- Top plate of a mobile robot. It carries up to 400 kg and closes the body. Datum: robot's centre, on the plane of the supports; x lengthwise, z up.
- Supports: four gear housings, rounded to radius 54 about (±240, ±190), with inner edges at x ±180. M6 threads at x ±210 and ±270, y ±113.
- Four motors lie under the plate, over x ±30 to ±180 and y ±118 to ±156. Their tops are at z -2.
- Two side rails with M4 threads at (±175, ±212).
- Side panels' outer faces at y ±231; end panels' at x ±305, over y ±118.
- Payloads use M8 screws at (±160, ±160), (±80, ±80) and (±20, ±105).
- A display's glass, 40 x 97 about (-268, 0), rises to z 4.1 and must be readable from above.
- A socket shield's edge at x 300.5 to 302, y -88 to 70, rises to z 2.0.
- Indoor use, scratches from loads. 40 a year.

The worst load is 400 kg on the M8 holes at x ±20. As a beam 462 wide between housing edges, the plate sees 1,962 N x 160 mm on each side. At 8 mm thick that would give 64 MPa, which I could accept, and nearly 3 mm of sag, which I can't: at the motors' rear ends, x ±30, the plate would sag 2.7 and the gap is only 2, so it would come to rest on the motors. I therefore make it 10 mm thick. The stress is then 41 MPa, and the sag at the motors' rear ends 1.4, which leaves 0.6. Ten millimetres also gives the M8 threads 1.25 diameters of length.

I mill it from 6061-T6 plate, because it needs pockets and countersinks as well as an outline, and have it black anodised against scratches. The outline follows the panels and swells into round lobes over the housings, 610 x 488 overall.

The M6 screws are countersunk and the M4 heads sink into counterbores, so payloads lie flat. Under the 26 x 77 window a pocket 5 deep clears the display's glass by 0.9 and leaves 5 of metal round the opening. A groove 2.6 deep clears the shield's edge by 0.6.

The part in build123d (millimetres):

```python
"""Deck."""

from typing import NamedTuple
from build123d import *

X = Vector(1, 0, 0)
Z = Vector(0, 0, 1)
PITCH = {2.5: 0.45, 3: 0.5, 4: 0.7, 5: 0.8, 6: 1, 8: 1.25}
CLEARANCE = {2.5: 2.9, 3: 3.4, 4: 4.5, 5: 5.5, 6: 6.6}


class Holes(NamedTuple):
    """A pattern of like holes."""

    name: str
    at: list  # their mouths
    into: Vector
    d: float  # the thread's diameter if tapped
    depth: float  # of the full diameter, or of the thread
    kind: str = "drill"  # or "tap", "ream", "slot" (a dowel's)
    through: bool = False
    counterbore: tuple = ()  # diameter, depth
    countersink: float = 0  # diameter, 90 degrees
    fine: float = 0  # pitch of a fine thread
    along: Vector = X  # the way a slot lies

    @property
    def pitch(self):
        return self.fine or PITCH[self.d]

    @property
    def core(self):
        """The drill that makes it, or that goes before its tap, reamer or end mill."""
        return round(self.d - (self.pitch - 0.01 if self.kind == "tap" else 0.1 * (self.kind != "drill")), 1)


def pair(x, *rest):
    return [(-x, *rest), (x, *rest)]


def four(x, y, *rest):
    return pair(x, -y, *rest) + pair(x, y, *rest)


AXIS_X, AXIS_Y = 240, 190  # steering axes
DECK_Z = 340
TOP_Z = 350  # thick enough that the payload can't press the deck onto the motors
DOWEL_SLOT_L = 5
M6_SINK = 13.44
HOUSING_HALF = 60
TIER_R = 54
TIER_STEP = 21
DECK_SCREWS = pair(30, 77)
END_X, END_T, END_HALF = AXIS_X + HOUSING_HALF, 5, 118  # inner face, thickness and half width of the end panels
SIDE_Y = 228
SIDE_T = 3
DECK_T = TOP_Z - DECK_Z
WINDOW_X, WINDOW_L, WINDOW_W = -268, 26, 77
LCD_ROOM, LCD_ROOM_R = (44, 102, 5), 6  # under the window
TOP_RAIL_FIX = (-175, 175)
RAIL_FIX_Y = 212
SHIELD_Y = -9
SHIELD_ROOM, SHIELD_ROOM_X = (8, 168, 2.6), END_X - 1  # takes the shield's top edge, under the deck
MODULES = {  # steering axis, turn of the housings, the end that takes the motors, where the wheel stands in degrees from +y
    "front left": ((-AXIS_X, -AXIS_Y), 0, 1, -9),
    "rear left": ((AXIS_X, -AXIS_Y), 0, -1, 230),
    "rear right": ((AXIS_X, AXIS_Y), 180, 1, 90),
    "front right": ((-AXIS_X, AXIS_Y), 180, -1, -90)}


def on_modules(points, z):
    """The same points of all four modules, in the robot's frame."""
    return [(x + u * (-1 if turn else 1), y + v * (-1 if turn else 1), z) for (x, y), turn, _, _ in MODULES.values() for u, v in points]


DECK_HOLES = [
    Holes("module screws", on_modules(DECK_SCREWS, DECK_T), -Z, CLEARANCE[6], DECK_T, through=True, countersink=M6_SINK),
    Holes("panel rails", four(TOP_RAIL_FIX[1], RAIL_FIX_Y, DECK_T), -Z, CLEARANCE[4], DECK_T, through=True, counterbore=(8, 4.5)),
    Holes("payload", four(160, 160, DECK_T) + four(80, 80, DECK_T) + four(20, 105, DECK_T), -Z, 8, DECK_T, "tap", through=True)]


def dowel_slot(h):
    with BuildSketch(Plane(h.at[0], x_dir=h.along, z_dir=h.into)) as sketch:
        SlotOverall(DOWEL_SLOT_L, h.d)
    return sketch.sketch


def drill(patterns):
    """Sinks hole patterns into the part that is being built."""
    down = (Align.CENTER, Align.CENTER, Align.MAX)
    for h in patterns:
        if h.kind == "slot":
            extrude(dowel_slot(h), h.depth, mode=Mode.SUBTRACT)
        with Locations(*(Plane(p, z_dir=-h.into) for p in h.at)):
            if h.kind != "slot":
                Cylinder(h.d / 2, h.depth, align=down, mode=Mode.SUBTRACT)
            if h.kind == "tap" and not h.through:
                Cylinder(h.core / 2, h.depth + 2 * h.pitch, align=down, mode=Mode.SUBTRACT)
            if h.kind in ("ream", "slot"):
                Cylinder(h.core / 2, h.depth + 1, align=down, mode=Mode.SUBTRACT)
            if h.counterbore:
                Cylinder(h.counterbore[0] / 2, h.counterbore[1], align=down, mode=Mode.SUBTRACT)
            if h.countersink:
                Cone(h.d / 2, h.countersink / 2, (h.countersink - h.d) / 2, align=down, mode=Mode.SUBTRACT)


def deck_outline():
    with BuildSketch() as sketch:
        Rectangle(2 * AXIS_X, 2 * (SIDE_Y + SIDE_T))
        Rectangle(2 * (AXIS_X + TIER_R), 2 * AXIS_Y)
        Rectangle(2 * END_X, 2 * (AXIS_Y - TIER_STEP))
        Rectangle(2 * (END_X + END_T), 2 * END_HALF)
        with Locations(*four(AXIS_X, AXIS_Y)):
            Circle(TIER_R)
        with Locations((WINDOW_X, 0)):
            RectangleRounded(WINDOW_L, WINDOW_W, 2, mode=Mode.SUBTRACT)
    return sketch.sketch


def display_room():
    with BuildSketch() as sketch:
        with Locations((WINDOW_X, 0)):
            RectangleRounded(*LCD_ROOM[:2], LCD_ROOM_R)
    return sketch.sketch


def shield_room():
    with BuildSketch() as sketch:
        with Locations((SHIELD_ROOM_X, SHIELD_Y)):
            RectangleRounded(*SHIELD_ROOM[:2], 3.5)
    return sketch.sketch


with BuildPart() as deck:
    extrude(deck_outline(), DECK_T)
    extrude(display_room(), LCD_ROOM[2], mode=Mode.SUBTRACT)
    extrude(shield_room(), SHIELD_ROOM[2], mode=Mode.SUBTRACT)
    drill(DECK_HOLES)

result = deck.part
```
